The round lid of a spin coater closes onto a soft gasket in the bowl. This part goes under the lid plate and carries it there. Origin: bowl axis on the gasket; angles anticlockwise from the right, seen from above.

- Gasket: radius 240 to 268 mm. Lid: 12 mm aluminium, underside at z = 15. It has five countersunk holes for M6 at radius 254, at 71°, 110°, 195°, -73° and -41°.
- Neighbours in the bowl: a ring out to radius 237.5, a wall at 272.
- Sensor housing: 18 mm in diameter, radius 258, at -130°, taller than the gap.
- Gas spring tube: 50 × 25 mm, also taller, centred 279 mm out along 42° and 17 mm anticlockwise of that line.
- Lock pin under the lid: 12 mm, radius 254, at -97°, with a 15 mm collar whose upper face is at z = 6. It dips into a 24 mm socket, up to 1.8 mm off centre, that rises to z = 3.
- Load: about 20 N at rest.
- Resist, PGMEA, acetone and isopropanol splash it.
- The lid is lifted by hand, so weight counts. 60 a year.

Solvent and weight both point to HDPE. The ring takes about 0.55 kg, where aluminium would take 1.6 kg. It is cut from 15 mm sheet, which is exactly the gap, so it needn't be faced to thickness.

From radius 241 to 266 mm it stays within the gasket's width, 3.5 mm clear of the ring inside and 6 mm clear of the bowl's wall.

Three things stand in its way:
- **Sensor housing:** a notch open to the outside, which leaves a 5 mm wall within.
- **Gas spring tube:** a cut-out with 2 mm of room all round.
- **Lock socket:** a recess 28 mm wide and 6 mm high, which clears the socket's rim by 3 mm in height.

The lock pin passes a 12.5 mm hole in the recess's roof, and its collar holds the skirt up there. Elsewhere five M6 screws come down through the lid. Their threads run through the full 15 mm, because plastic needs a long thread.

The model, in build123d:

```python
"""Lid skirt."""

import math
from build123d import *

CX, CY = -10, -15  # axis of bowl, spindle and lid
LEDGE_Z = 288
GASKET_T = 2
LID_T = 12
SKIRT_IN, SKIRT_OUT, SKIRT_H = 241, 266, 15
LID_Z = LEDGE_Z + GASKET_T + SKIRT_H
LID_TOP_Z = LID_Z + LID_T
RIM_SCREW_R, RIM_SCREW_TURNS, FRONT_SCREW_TURN = 254, (71, 110, 195, -73, -41), -97
NOTCH_R = 246
NOTCH_FROM = -133
NOTCH_CORNER = 6
SENSOR_TURN = -130
LOCK_PIN_D = 12
LOCK_RECESS_W, LOCK_RECESS_H = 28, 6  # in the lid's skirt
HINGE_TURN = 42
BLOCK_W = 100
LUG_OUT = 33
HINGE_V = BLOCK_W / 2 - LUG_OUT  # the gas spring tube stands so far anticlockwise of the line at HINGE_TURN
UPSTAND_U = 279
UPSTAND_L = 50
UPSTAND_W = 25
UPSTAND_R = 5
UPSTAND_Z = 284
UPSTAND_ROOM = 2


def polar(radius, angle):
    return radius * math.cos(math.radians(angle)), radius * math.sin(math.radians(angle))


def on_axis(z):
    return Pos(CX, CY, z)


def round_axis(radius, angle, z):
    return on_axis(z) * Pos(*polar(radius, angle))


def on_hinge(u, v, z):
    return on_axis(z) * Rot(0, 0, HINGE_TURN) * Pos(u, HINGE_V + v, 0)


LOCK_PIN_AT = round_axis(RIM_SCREW_R, FRONT_SCREW_TURN, LID_Z)
SKIRT_AT = on_axis(LID_Z - SKIRT_H)
RIM_SCREWS = [round_axis(RIM_SCREW_R, turn, LID_TOP_Z) for turn in RIM_SCREW_TURNS]
UPSTAND_AT = on_hinge(UPSTAND_U, 0, UPSTAND_Z)


def outline(points, plane=Plane.XY):
    """A closed outline through the points; a third number rounds that corner."""
    with BuildSketch(plane) as sketch:
        Polygon(*[point[:2] for point in points], align=None)
        for x, y, radius in [point for point in points if len(point) == 3]:
            fillet(sketch.vertices().sort_by_distance((x, y, 0))[0], radius)
    return sketch.sketch


def section(points, base=0):
    """Half the section of a round piece, as radius and height; the height `base` is the piece's origin."""
    return outline([(r, z - base, *corner) for r, z, *corner in points], Plane.XZ)


def ring(inner, outer):
    with BuildSketch() as sketch:
        Circle(outer / 2)
        Circle(inner / 2, mode=Mode.SUBTRACT)
    return sketch.sketch


def notch(radius, start, end):
    """What a cutter takes from a rim, outside `radius` and between two angles."""
    with BuildSketch() as sketch:
        Polygon((0, 0), polar(2 * radius, start), polar(2 * radius, end), align=None)
        Circle(radius, mode=Mode.SUBTRACT)
        fillet(sketch.vertices().sort_by_distance((0, 0, 0))[:2], NOTCH_CORNER)
    return sketch.sketch


def strut_slot(gap=0):
    """The outline of the gas spring tube, with `gap` as room all round, about the bowl's axis."""
    with BuildSketch() as slot:
        with Locations(on_axis(UPSTAND_Z).inverse() * UPSTAND_AT):
            RectangleRounded(UPSTAND_L + 2 * gap, UPSTAND_W + 2 * gap, UPSTAND_R + gap)
    return slot.sketch


def cut_at(piece_at, places, profile, below=0):
    """Cuts a round hole of that half section under each place, out of the piece in hand, which stands at piece_at."""
    with BuildPart() as hole:
        revolve(section(profile), axis=Axis.Z)
    with Locations(*[piece_at.inverse() * place * Pos(0, 0, -below) for place in places]):
        add(hole.part, mode=Mode.SUBTRACT)


def holes(piece_at, places, d, depth, below=0):
    """Through holes and counterbores."""
    cut_at(piece_at, places, [(0, 0), (d / 2, 0), (d / 2, -depth), (0, -depth)], below)


with BuildPart() as skirt:
    with BuildSketch():
        add(ring(2 * SKIRT_IN, 2 * SKIRT_OUT))
        add(notch(NOTCH_R, NOTCH_FROM, 2 * SENSOR_TURN - NOTCH_FROM), mode=Mode.SUBTRACT)
        add(strut_slot(UPSTAND_ROOM), mode=Mode.SUBTRACT)
    extrude(amount=SKIRT_H)
    holes(SKIRT_AT, RIM_SCREWS, 6, SKIRT_H, below=LID_T)  # tapped through
    with BuildSketch():  # over the lock's socket
        with Locations(Rot(0, 0, FRONT_SCREW_TURN) * Pos(RIM_SCREW_R, 0)):
            Rectangle(2 * LOCK_RECESS_W, LOCK_RECESS_W)
    extrude(amount=LOCK_RECESS_H, mode=Mode.SUBTRACT)
    holes(SKIRT_AT, [LOCK_PIN_AT], LOCK_PIN_D + 0.5, SKIRT_H)

result = skirt.part
```
